Cushioning for a small body pad on a gym machine. It lies on a flat plywood board, 138 × 168 mm with 24 mm corner radii, and a 1 mm vinyl leathercloth cover is pulled tight over it and fixed behind the board. Two nut flanges, 22 mm across, stand 1.3 mm proud of the board, 38 mm either side of the middle.

People lean on it with up to 500 N, many times a day, and shouldn't feel the board's edge or the nuts. The cover must lie without creases or sharp corners. 300 a year.

Leaning with 500 N on the whole face, about 22,700 mm², is 22 kPa, which is a job for a firm block. Soft upholstery foam gives way by 40% at about 4 kPa, so it would be squashed almost flat and the nuts felt through it. The block is a firm polyurethane foam that takes at least 30 kPa to squeeze by 40%, so more than 12 of its 20 mm are left under that load. It is foamed in a shut mould, so the outline, the rounded edge and a closed skin come out in one step, without trimming.

The outline follows the board exactly, 138 × 168 mm with 24 mm corners, so the cover runs straight from foam to wood. The block is 20 mm thick. The front edge has a 6 mm radius all round, which lets the cover turn without a hard line and keeps a sharp rim off the user's body.

The back is flat. The nut flanges have no pockets: they press 1.3 mm into a 20 mm block, which simply gives way there.

The part in OpenSCAD (millimetres):

```openscad
// Pad foam.

$fn = 96;

PAD = [138, 168];
PAD_R = 24;
PAD_EDGE = 6;
PAD_FOAM = 20;

// Round post with its top edge filleted
module pad_corner() {
    rotate_extrude()
        polygon(concat(
            [[0, 0], [PAD_R, 0]],
            [for (a = [0 : 360 / $fn : 90])
                [PAD_R - PAD_EDGE + PAD_EDGE * cos(a),
                 PAD_FOAM - PAD_EDGE + PAD_EDGE * sin(a)]],
            [[0, PAD_FOAM]]
        ));
}

hull()
    for (x = [-1, 1], y = [-1, 1])
        translate([x * (PAD[0] / 2 - PAD_R), y * (PAD[1] / 2 - PAD_R), 0])
            pad_corner();
```
